A spring-applied brake is shut by screws on a 76 mm circle, and something round each screw must hold its fixed plate and its magnet apart. Six places a brake make 120,000 a year.

Take the plate's inner face as zero. The magnet's pole face must stand at 7.65 mm, which leaves the armature a stroke of 0.15 mm, so length is what matters. The magnet has round seats of 7.3 mm diameter, sunk 1.5 mm below its pole face. Three screws are M4 and three M3; one design should serve both.

The armature lies from 3 to 7.5 mm and slides along these pieces in notches 7.35 mm wide. It leans on them with half the holding torque, 6.5 N m, or 171 N in all. They are dropped into their seats by hand, either way up.

The stroke is only 0.15 mm, so the length is ground: 7.65 + 1.5 = 9.15 mm between parallel ends. Everything else can stay as pressed, and at six a brake a sintered steel sleeve is the cheap way to it.

The outside is 7.2 mm, which drops into the 7.3 mm seat and leaves the armature's notches 0.15 mm to slide. The 4.2 mm bore passes the M4 screw and, loosely, the M3, because the seat locates the sleeve and not the screw.

The two ends are alike, so it cannot go in wrong. Each has a 0.25 mm chamfer that finds the seat. The chamfer ends in a flat land 0.15 mm wide, so the press punch has no feather edge to break.

The model, in CadQuery:

```python
"""Brake spacer. Each pressed chamfer ends in a small land; as sintered, its ends carry stock."""

import cadquery as cq

REAR_BEARING, REAR_BEARING_AT = (20, 47, 14), 81  # 6204, fixed
BRAKE_FROM = REAR_BEARING_AT + REAR_BEARING[2]
BRAKE_PLATE_T, DISC_T, ARMATURE_T, AIR_GAP = 3, 3, 4.5, 0.15
DISC_AT = BRAKE_FROM + BRAKE_PLATE_T
ARMATURE_AT = DISC_AT + DISC_T
POLE_AT = ARMATURE_AT + ARMATURE_T + AIR_GAP
SPACER_D = 7.2
SPACER_BORE = 4.2
SEAT_DEEP = 1.5

SPACER_L = POLE_AT + SEAT_DEEP - DISC_AT
stock = 0

r, land, edge = SPACER_D / 2, 0.15, 0.25
end = [(SPACER_BORE / 2, -stock), (r - land - edge - stock, -stock), (r - land, edge), (r, edge)]
spacer = (
    cq.Workplane("XZ")
    .polyline([*end, *[(a, SPACER_L - z) for a, z in reversed(end)]])
    .close()
    .revolve(360, (0, 0, 0), (0, 1, 0))
)

result = spacer
```
